Power, signals and air enter a floor-standing robot through a box behind its base. Measure from the robot's turning axis and the floor. The base's flat rear face lies 158 mm behind the axis and has two M8 threads, 32 mm to each side and 84 mm up, and a 48 mm harness hole on the centre line, 48 mm up; a compression seal fills that hole and its match in the box. The box takes two round flange sockets (30 mm holes, M4 screws on a 34 mm square), an M12 air coupling, a 72 x 44 mm circuit board with M3 holes 64 x 36 apart, and an M5 earth screw. A 3 mm lid closes it from above. A stop nose sweeps over it, 128 mm up and out to 170 mm from the axis. The hall is dusty and is wiped damp. The shop makes 100 a year and can't pay for dies.

Posts, bosses and walls in one piece suit a sand casting, and 100 a year pays for a pattern. A356 keeps it light and gives a bare metal seat for the earth screw.

The box is 100 mm long, about 142 wide, and reaches from 19 to 123 mm above the floor. With its gasket and lid it ends at 127, 1 mm under the stop nose. The floor is 5 mm thick and the side walls 6.

The M8 screws decide where the sockets go. I put the two 30 mm socket holes straight behind them, so that screws and key pass through before the sockets are fitted. No outside flange is needed. The front wall is spot-faced inside to 5 mm for the screw heads.

Four corner posts take the lid's M4 screws. Shorter posts hold the board 8 mm off the floor, and a boss behind the air coupling gives its M12 thread more length. The rim and both ends are milled, and tumbling breaks the edges. Bare metal on metal doesn't keep out dust and damp, so the lid lies on a 1 mm gasket that covers the whole rim and the four corner posts. I chose closed-cell rubber, which is soft enough for four screws to press it all round. The gasket parts the lid from the box's earth, so one of the rear lid screws gets a serrated washer that cuts through the lid's paint. The box's tightness against dust and damp is to be tested with the gasket in.

The part in CadQuery (millimetres):

```python
"""Cable box."""

import cadquery as cq


def corners_of(length, width, centre=(0, 0)):
    return [(centre[0] + i * length / 2, centre[1] + j * width / 2) for i in (-1, 1) for j in (-1, 1)]


DRAFT = 1
BLEND = 3
STOCK = 2.5
PITCH = {3: 0.5, 4: 0.7, 5: 0.8, 6: 1, 8: 1.25, 10: 1.5, 12: 1.75, 20: 2.5}
TAP_DRILL = {3: 2.5, 4: 3.3, 5: 4.2, 6: 5, 8: 6.8, 10: 8.5, 12: 10.2}
CLEARANCE = {3: 3.4, 4: 4.5, 5: 5.5, 6: 6.6, 8: 9, 10: 11}
BOX_REAR, BOX_FRONT, BOX_WIDTH, BOX_BOTTOM, BOX_TOP, BOX_WALL = -258, -158, 140, 19, 123, 5
BOX_MIDDLE = ((BOX_REAR + BOX_FRONT) / 2, 0)
LID_SCREWS = corners_of(84, 124, BOX_MIDDLE)
INLETS = [(-32, 84), (32, 84)]  # across, up
INLET_D, INLET_SCREWS = 30, 34
AIR_INLET, HARNESS_WAY, HARNESS_WAY_D = (0, 42), (0, 48), 48
BOARD_PLACE = (BOX_MIDDLE[0], 36)
BOARD_SEAT = 32
EARTH_POST, EARTH_SEAT = (-196, -46), 37
BOARD_HOLES = corners_of(64, 36, BOARD_PLACE)


def plate(length, width, radius):
    return cq.Sketch().rect(length, width).vertices().fillet(radius)


def hanging(sketch, top, bottom, edge):
    """A drafted block in the middle of the box, narrowing downwards, with its bottom edge rounded."""
    return (
        cq.Workplane("XY")
        .placeSketch(sketch)
        .extrude(top - bottom, taper=DRAFT)
        .faces(">Z")
        .edges()
        .fillet(edge)
        .rotate((0, 0, 0), (1, 0, 0), 180)
        .translate((*BOX_MIDDLE, top))
    )


def pins(plane, points, diameter, depth):
    """Cylinders for plain holes, from a workplane along its normal."""
    return plane.pushPoints(points).circle(diameter / 2).extrude(depth)


def level(height):
    return cq.Workplane("XY", origin=(0, 0, height))


def across(x):
    return cq.Workplane("YZ", origin=(x, 0, 0))


def tap(body, points, height, size, depth):
    """Blind tapped holes, drilled three pitches deeper."""
    body = body.cut(pins(level(height), points, size, -depth))
    return body.cut(pins(level(height), points, TAP_DRILL[size], -(depth + 3 * PITCH[size])))


def cable_box_room():
    top, floor = BOX_TOP + STOCK, BOX_BOTTOM + BOX_WALL
    foot = floor - 3
    room = hanging(plate(BOX_FRONT - BOX_REAR - 2 * BOX_WALL - 1, BOX_WIDTH - 2 * BOX_WALL, 5), top, floor, BLEND)
    room = room.cut(level(foot).pushPoints(LID_SCREWS).circle(7.5).extrude(top - foot, taper=DRAFT))
    room = room.cut(level(foot).pushPoints(BOARD_HOLES).circle(5).extrude(BOARD_SEAT - foot, taper=DRAFT))
    room = room.cut(level(foot).pushPoints([EARTH_POST]).circle(6).extrude(EARTH_SEAT + 2 - foot, taper=DRAFT))
    # boss of the air coupling
    return room.cut(
        cq.Workplane("XY", origin=(BOX_REAR + 3.5, 0, foot))
        .placeSketch(plate(12, 24, 3))
        .extrude(AIR_INLET[1] + 12 - foot, taper=DRAFT)
    )


def cable_box_skin():
    return hanging(plate(BOX_FRONT - BOX_REAR + 2 * STOCK + 2, BOX_WIDTH + 2, 4), BOX_TOP, BOX_BOTTOM, 2)


def make_cable_box():
    ends = cq.Workplane("XY", origin=(*BOX_MIDDLE, 0)).box(
        BOX_FRONT - BOX_REAR, 2 * BOX_WIDTH, 2 * BOX_TOP, centered=(True, True, False)
    )
    box = cable_box_skin().intersect(ends).cut(cable_box_room())
    box = tap(box, LID_SCREWS, BOX_TOP, 4, 10)  # a 1 mm gasket lies between rim and lid
    box = tap(box, BOARD_HOLES, BOARD_SEAT, 3, 8)
    # Takes the stock off a cast pad.
    box = box.cut(pins(level(EARTH_SEAT), [EARTH_POST], 16, STOCK + 1))
    box = tap(box, [EARTH_POST], EARTH_SEAT, 5, 10)
    box = box.cut(pins(across(BOX_REAR), INLETS, INLET_D, 10))
    for inlet in INLETS:
        box = box.cut(pins(across(BOX_REAR), corners_of(INLET_SCREWS, INLET_SCREWS, inlet), 4, 9))
    box = box.cut(pins(across(BOX_REAR), [AIR_INLET], 12, 11))
    box = box.cut(pins(across(BOX_FRONT), INLETS, CLEARANCE[8], -10))
    box = box.cut(pins(across(BOX_FRONT - BOX_WALL), INLETS, 16, -(STOCK + 1)))
    return box.cut(pins(across(BOX_FRONT), [HARNESS_WAY], HARNESS_WAY_D, -10))


result = make_cable_box()
```
